- Needed: 180,000 a year, three in each 690 V circuit breaker.
- Job: let arc gas out of a pole toward its line terminal, but hold back the arc itself.
- Datum: the foot, which stands on the copper line strap. Heights are measured from it.
- It drops into a groove 23.8 mm wide, across an opening about 21 mm wide. The case cover closes the groove at 36 mm.
- The groove is 2.7 mm deep at the foot and also holds a 0.5 mm flap against the outer face. The flap is held over its lowest 9 mm and is blown open above that.
- Inside, eight steel arc plates end 1 mm away. They are 1.5 mm thick at 3.4 mm pitch, and the first starts at 8.5 mm.
- Load: hot gas at an assumed 2 bar, still to be tested.

Gas has to leave while the wall stands up to the arc. Vulcanised fibre insulates, and gives off gas that cools the arc instead of melting. It is stamped from 2 mm sheet, 23.6 x 35.9 mm.

- **Vents.** Four slots of 16 x 3.2 mm give about 196 mm² of outlet. The lowest starts 8.9 mm up, where the flap's held foot ends.
- **Position.** The slots are 6.8 mm apart, twice the plates' pitch, so each faces one whole 1.9 mm gap between plates.
- **Webs.** Slots at every gap would leave far too little between them. At every second gap the webs are 3.6 mm, enough to stamp cleanly in fibre.
- **Strength.** At 2 bar a web spanning the opening sees 0.2 x 21² / 8 / (2² / 6) = 17 MPa, which fibre carries.

The part in FreeCAD (millimetres):

```python
"""Vent baffle."""

import FreeCAD as App
import Part
from FreeCAD import Vector

SEAM = 55
SLOT_X = 11.9
PAD_Z = 15
STRAP_T = 4
PAD_TOP = PAD_Z + STRAP_T
PLATE_PITCH = 3.4


def slot(y, length, width, height):
    r = width / 2
    x = length / 2 - r
    wire = Part.Wire([
        Part.LineSegment(Vector(-x, y - r, 0), Vector(x, y - r, 0)).toShape(),
        Part.Arc(Vector(x, y - r, 0), Vector(x + r, y, 0), Vector(x, y + r, 0)).toShape(),
        Part.LineSegment(Vector(x, y + r, 0), Vector(-x, y + r, 0)).toShape(),
        Part.Arc(Vector(-x, y + r, 0), Vector(-x - r, y, 0), Vector(-x, y - r, 0)).toShape(),
    ])
    return Part.Face(wire).extrude(Vector(0, 0, height))


BAFFLE_T = 2
BAFFLE_W, BAFFLE_L, BAFFLE_R = 2 * (SLOT_X - 0.1), SEAM - 0.1 - PAD_TOP, 0.5
VENTS, VENT_L, VENT_W = [10.5 + 2 * PLATE_PITCH * i for i in range(4)], 16, 3.2

baffle = Part.makeBox(BAFFLE_W, BAFFLE_L, BAFFLE_T, Vector(-BAFFLE_W / 2, 0, 0))
corners = [e for e in baffle.Edges if e.BoundBox.ZLength > BAFFLE_T / 2]
baffle = baffle.makeFillet(BAFFLE_R, corners)
baffle = baffle.cut([slot(y, VENT_L, VENT_W, BAFFLE_T) for y in VENTS])

result = baffle
Part.show(result)
```
